- In a processor cooler, five flattened heat pipes cross a window in an aluminium base plate. This part ties them to the plate on both sides, so that the middle doesn't bow when the cooler is clamped down with up to 318 N.
- Datum: window centre, z = 0 on the base plate's top; x across the pipes.
- Pipes: copper, nickel plated, 7.7 mm wide, at x = 0, ±8 and ±16. Their tops lie at z = -0.8. The shortest is flat only to y = ±12.5.
- Base plate: nickel plated, with a recess of 58.6 x 25.6 mm, corner radius 3.5 mm, floor at z = -0.8. The window takes up x = -20.2 to 20.2 of it in the middle, and widens to ±22 at its ends.
- Above: a fan, its underside at z = 0.2, which must not be touched.
- The whole sink is soldered in one pass at about 170 °C.
- 20,000 a year.

A strap across the pipes has only 1.0 mm of height between their tops and the fan. Sheet of 0.6 mm uses most of it and leaves 0.4 mm of air under the fan.

Copper is the choice because it shrinks with the pipes as the solder cools, and it also passes some heat from pipe to pipe. The piece is blanked from strip and nickel plated.

It measures 58 x 25 mm. The length along the pipes matches the flat of the shortest one, so solder can hold along its whole length. Across them, 7 to 9 mm on each side lies on the base plate, which makes a broad joint in shear. The 3.5 mm corners follow the recess, with 0.3 mm of play all round to drop it in.

CAD program (FreeCAD, mm):

```python
"""Pipe cover. Its underside is z = 0 here; in place it lies at z = -0.8 from the base plate's top."""

import FreeCAD as App
import Part
from FreeCAD import Vector

COVER_W = 58
COVER_L = 25
COVER_T = 0.6
COVER_R = 3.5

cover = Part.makeBox(COVER_W, COVER_L, COVER_T, Vector(-COVER_W / 2, -COVER_L / 2, 0))
upright_edges = [e for e in cover.Edges if abs(e.tangentAt(e.FirstParameter).z) > 0.99]
result = cover.makeFillet(COVER_R, upright_edges)

Part.show(result)
```
